A robot's elbow drive is hollow, and its wiring runs through the middle of a rotor that turns at 4,000 rpm. This part keeps the two apart. Heights are from the reducer's output face.

- It is fixed in the reducer's output, which has a Ø22.08 bore from 0 to 34. The first 3 mm must stay free.
- From there on it stands free inside the rotor's Ø25 bore. The rotor ends at 204, and the wires must be guarded a little past that.
- The wires twist and slide in it at every move, and must not chafe at either end.
- The wires may pull sideways on the free end with 20 N.
- Leave them as wide a passage as you can.
- Indoors; greased wires. Yearly need: 30.

Stiffness and a smooth bore are what count here, in as little wall as possible. Drawn stainless tube gives both, and it has to be faced to length and rounded at the ends. Such tube can come 0.1 mm over size, and would then not enter the output's bore, so the 31 mm that are glued are polished down to Ø22 where they measure more.

The outside is Ø22, which leaves a 0.04 mm glue line in the output's bore and a 1.5 mm gap to the spinning rotor. With a 1.5 mm wall the wires get a Ø19 passage. The free length is 173 mm. With a second moment of area of 5,100 mm⁴, 20 N at the end bends it by 20 × 173³ / (3 × 193,000 × 5,100) = 0.04 mm, so it stays well off the rotor.

It runs from 3 to 207 mm, so 31 mm are glued and 3 mm stand out past the rotor. Both inner edges are rounded to 1.2 mm, as the wires run over them.

The model, in CadQuery:

```python
"""Elbow cable tube."""

import cadquery as cq

WINDING_GAP = 3
RING_LONG = 6
TUBE_WALL = 1.5
TUBE_PROUD = 3
TUBE_LIP = 1.2  # the wires run over this radius
PILOT_DEEP = 3

# z runs from the reducer's output face back to the encoder; sizes named _r are radii.
reducer_long = 80
tube_r = 11
stator_long = 80
cup_floor = 9
brake_long = 22

stator_end = reducer_long + WINDING_GAP + stator_long
cup_end = stator_end + WINDING_GAP + cup_floor
brake_end = cup_end + brake_long
shaft_end = brake_end + 1 + RING_LONG

r, bore, end = tube_r, tube_r - TUBE_WALL, shaft_end + TUBE_PROUD
tube = (
    cq.Workplane("XY", origin=(0, 0, PILOT_DEEP))
    .circle(r)
    .circle(bore)
    .extrude(end - PILOT_DEEP)
    .edges("%CIRCLE")
    .edges(cq.selectors.RadiusNthSelector(0))
    .fillet(TUBE_LIP)
)

result = tube
```
